In a toy tank's gear case, a rear axle must not pull out through the case wall. A piece is needed between the axle's gear and that wall.

- The axle is a 4 mm hexagon and turns at up to 525 rpm. The piece slides on by hand.
- Measured outward from the gear's end face, the case wall stands at 4.0 mm. It has an 11.1 mm hole round the axle. A collar that turns with the axle fills this hole, and ends 3.85 mm from the gear.
- The gear's end face is 13.2 mm across. It may carry a moulding stub up to 0.4 mm high within 3.5 mm of the axis.
- The room round the axle is 27 mm across.
- A child may pull the wheel with 90 N, which passes through this piece into the wall.
- It runs greased against ABS, and must not be able to go in the wrong way round.
- 200,000 a year.

The piece is a thrust ring that turns with the axle. I mould it in acetal, which slides well on an ABS wall.

It is 3.7 mm thick in the 4.0 mm gap, so the axle has 0.3 mm of end play toward the wall. Between gear and collar the ring itself has 0.15 mm. At 14 mm across it overlaps the 11.1 mm hole by about 1.4 mm all round. That annulus is about 55 mm², so 90 N presses with 1.6 MPa.

The bore is a hexagon of 4.1 mm across flats. It slides on freely and makes the ring turn with the gear, so the only rubbing face is the one at the wall.

Each face has a recess 7.8 mm across and 0.5 mm deep. One of them clears the stub on the gear. Having both makes the ring fit either way round, and still leaves 2.7 mm of hexagon to drive it.

The part in CadQuery (millimetres):

```python
"""Axle spacer. It sits on the axle's hexagon between the gear and the case wall, and keeps the axle in."""

import math
import cadquery as cq

AXLE_AF = 4
HEX_SLIP = 0.1

HUB_BOSS_D = 14
SWING_W = 3.7


def slope(degrees):
    return math.tan(math.radians(degrees))


top_r = HUB_BOSS_D / 2 - SWING_W * slope(0.6)
recess_r = 7.8 / 2
floor_r = recess_r - 0.5 * slope(10)

# either face has room for the stub of the axle gear's gate
spacer = (
    cq.Workplane("XZ")
    .polyline([
        (0, 0.5),
        (floor_r, 0.5),
        (recess_r, 0),
        (HUB_BOSS_D / 2, 0),
        (top_r, SWING_W),
        (recess_r, SWING_W),
        (floor_r, SWING_W - 0.5),
        (0, SWING_W - 0.5),
    ])
    .close()
    .revolve(360, (0, 0, 0), (0, 1, 0))
)

key_hole = (
    cq.Workplane("XY")
    .polygon(6, 2 * (AXLE_AF + HEX_SLIP) / math.sqrt(3))
    .extrude(SWING_W)
    .rotate((0, 0, 0), (0, 0, 1), 30)
)

result = spacer.cut(key_hole)
```
